Incoming terminal and fixed contact of one pole of a 12 kV, 630 A knife switch. Zero is the middle of its post's top; x points to the incoming cable, z away from the post (mm).
- Post, 70 across: M10 thread on the axis, M6 at x ±17.
- Two blades, 32 wide and 40 apart inside, swing about x -255, z 34 and close astride the contact at x 52 to 57, centred on z 39. Springs press each on with 53 N.
- Cable lug: M10 at x 109, z 60.
- An arc catch stands over the post from x 12 to 36, on the M6 thread at 17.
- A blade guide lies against x 52: M5 at y -8, z 23 and y 8, z 37.
- The opposite live bar ends at x -195; the open gap must be 150. A rubber guard wraps the end facing it.
- 20 kA for 1 s.
- 6,000 a year; press dies allowed.

One strip of copper, 40 x 5, is terminal, contact and foot at once, so there is no joint between lug and blades. It carries 630 / 200 = 3.2 A/mm². Two bends lift the terminal to z 60 and leave an upright riser between. The blades stand 40 mm apart, so they close on the riser's two edges.

A blanked edge is partly torn and not flat enough for a contact. The strip is therefore blanked 0.4 mm oversize on each of these edges, bent, and then milled to 40 mm. A hollow 1 mm deep, from z 34 to 44, splits each edge into two lands that share a blade's current. Silver plating keeps the contact faces conductive.

The end toward the open gap stops at x -25. That leaves 170 mm to the opposite bar, 20 more than required, and its corners are rounded to 16 mm to ease the field.

The part in OpenSCAD (millimetres):

```openscad
// Fixed contact.
// The edges of its riser are milled; a relief in each leaves two lands, which share a blade's current

$fn = 96;
eps = 0.1;

FIXED_ROW = 220;
CROSS_TOP = 90;
CLEAR_5 = 5.5;  // clearance holes
CLEAR_6 = 6.6;
CLEAR_10 = 11;
POST_H = 140;
POST_TOP = CROSS_TOP + POST_H;
SIDE_SCREW = 17;  // from a post's axis to its M6 inserts
BAR_W = 40;
BAR_T = 5;
BAR_R = 5;
BAR_RISE = 55;
BAR_HEEL = 25;
HEEL_R = 16;
FIXED_RISER = 52;
FIXED_END = 124;
FIXED_HOLE = 109;
FIXED_HOLE_D = 10.5;  // lug M10
END_R = 2.5;
RELIEF_R = 12;
RELIEF_DEPTH = 1;  // between the two lands on each edge of the fixed contact
GUIDE_SCREWS = [[-8, 23], [8, 37]];
HINGE = [-35, 264];
BLADE_CLOSED = 1;  // the closed blades rest at this angle, which leaves them room to overrun

// under the middle of a closed blade
RELIEF_Z = round(HINGE[1] + (FIXED_ROW + FIXED_RISER - HINGE[0]) * sin(BLADE_CLOSED));

function arc(centre, r, from, to, steps = $fn / 4) =
    [for (k = [0 : steps])
        let (a = from + (to - from) * k / steps)
        centre + r * [cos(a), sin(a)]];

// The edge of the bent sheet, in x and z; its ends run past the plan.
module strip() {
    low_bend = [FIXED_RISER - BAR_R, BAR_T + BAR_R];
    high_bend = [FIXED_RISER + BAR_T + BAR_R, BAR_RISE - BAR_R];
    polygon(concat(
        [[-BAR_HEEL - eps, 0]],
        arc(low_bend, BAR_R + BAR_T, -90, 0),
        arc(high_bend, BAR_R, 180, 90),
        [[FIXED_END + eps, BAR_RISE], [FIXED_END + eps, BAR_RISE + BAR_T]],
        arc(high_bend, BAR_R + BAR_T, 90, 180),
        arc(low_bend, BAR_R, 0, -90),
        [[-BAR_HEEL - eps, BAR_T]]
    ));
}

// The bar from above, with its rounded heel and end.
module plan() {
    hull()
        for (side = [-1, 1]) {
            translate([-BAR_HEEL + HEEL_R, side * (BAR_W / 2 - HEEL_R)])
                circle(HEEL_R);
            translate([FIXED_END - END_R, side * (BAR_W / 2 - END_R)])
                circle(END_R);
        }
}

module contact_bar() {
    intersection() {
        rotate([90, 0, 0])
            linear_extrude(BAR_W + 2 * eps, center = true)
                strip();
        translate([0, 0, -eps])
            linear_extrude(BAR_RISE + BAR_T + 2 * eps)
                plan();
    }
}

// A hole along z, through the whole bar.
module drill(d, x) {
    translate([x, 0, -eps])
        cylinder(d = d, h = BAR_RISE + BAR_T + 2 * eps);
}

// A hole along x, through the riser, at place (y, z).
module drill_riser(d, place) {
    translate([FIXED_RISER - eps, place[0], place[1]])
        rotate([90, 0, 90])
            cylinder(d = d, h = BAR_T + 2 * eps);
}

module fixed_contact() {
    difference() {
        contact_bar();
        drill(CLEAR_10, 0);
        for (side = [-1, 1])
            drill(CLEAR_6, side * SIDE_SCREW);
        for (side = [-1, 1])
            drill_riser(2 * RELIEF_R, [side * (BAR_W / 2 + RELIEF_R - RELIEF_DEPTH), RELIEF_Z - POST_TOP]);
        drill(FIXED_HOLE_D, FIXED_HOLE);
        for (place = GUIDE_SCREWS)
            drill_riser(CLEAR_5, place);
    }
}

fixed_contact();
```
